Six pins hold the linkage of a vacuum valve together, at 2,400 a year. Counted from the middle of a joint, a link fills 2 mm to each side and two cheeks lie from 2.2 to 4.7 mm, all with 5 mm holes. The link from the piston loads its pins with up to 1,335 N, when the gate is blocked at the open end of its travel. The pins at both ends of the link to the gate's carriage get more when it is blocked just short of shut: 2,100 N with the links 10° from straight, and rising from there. One joint draws back into a tube of 17.5 mm bore, across which the pin lies, and nothing may touch there. All pins can be put in from one side and must be removable for service. They turn in high vacuum with hardly any grease.

With access from one side, a headed pin and one E-ring are enough. The head is 8 mm in diameter and 1.5 mm thick. The length under it, up to the ring's groove, is 9.7 mm for a stack of 9.4 mm, so the joint can't be clamped tight.

The groove is 0.65 mm wide with a 3.2 mm root, and 1.2 mm of pin stands beyond it. The whole pin is 13.05 mm long. In the tube the head's edge comes to √(6.35² + 4²) = 7.5 mm from the axis, inside the 8.75 mm radius.

At 4.97 mm the pin carries 1,335 N in double shear at 34 MPa, and bends with about 136 MPa. With the links 10° from straight, the piston's link pushes with 1,208 N on an arm of 16.6 mm and the carriage's link resists on 9.55 mm: 1,208 × 16.6 / 9.55 = 2,100 N, or 54 and 213 MPa. Nearer to straight, only the give of the parts limits the load. The 4 mm link of soft 304 starts to crush in its hole at about 4 × 4.97 × 205 = 4,080 N, where the pin bends with 415 MPa; hardened 17-4PH yields at some 1,000 MPa. After such a jam the links' holes need a look before the pins do. Wear matters more than strength: it is turned from 17-4PH, hardened, ground for 0.03 mm of play and given a thin hard film against galling.

The part in build123d (millimetres):

```python
"""Link pin. z counts from under the head toward the tip; the middle of the joint lies at GRIP / 2."""

from build123d import *

HOLE_D = 5
PIN_PLAY = 0.03
PIN_HEAD_D = 8
PIN_HEAD_T = 1.5
PIN_TIP = 1.2
PIN_D = HOLE_D - PIN_PLAY
CLIP_D = 3.2
CLIP_GROOVE = 0.65
LINK_T = 4
UPPER_T = 2.5
PLAY = 0.1
SHEET_PLAY = 0.2
SLOT = LINK_T + 2 * SHEET_PLAY
FORK = SLOT + 2 * UPPER_T
GRIP = FORK + SHEET_PLAY + PLAY
DOWN = (Align.CENTER, Align.CENTER, Align.MAX)


def half_section(points):
    """The sketch of a turned piece, from (radius, z) corners."""
    with BuildSketch(Plane.XZ) as section:
        Polygon(*points, align=None)
    return section.sketch


def groove(r, root, z, width):
    return [(r, z), (root, z), (root, z + width), (r, z + width)]


def pin_end(d, z):
    """An E-ring's groove from z on, and the chamfered tip."""
    tip = z + CLIP_GROOVE + PIN_TIP
    return [*groove(d / 2, CLIP_D / 2, z, CLIP_GROOVE), (d / 2, tip - 0.3), (d / 2 - 0.3, tip), (0, tip)]


with BuildPart() as pin:
    revolve(half_section([(0, 0), (PIN_D / 2, 0), *pin_end(PIN_D, GRIP)]))
    Cylinder(PIN_HEAD_D / 2, PIN_HEAD_T, align=DOWN)

result = pin.part
```
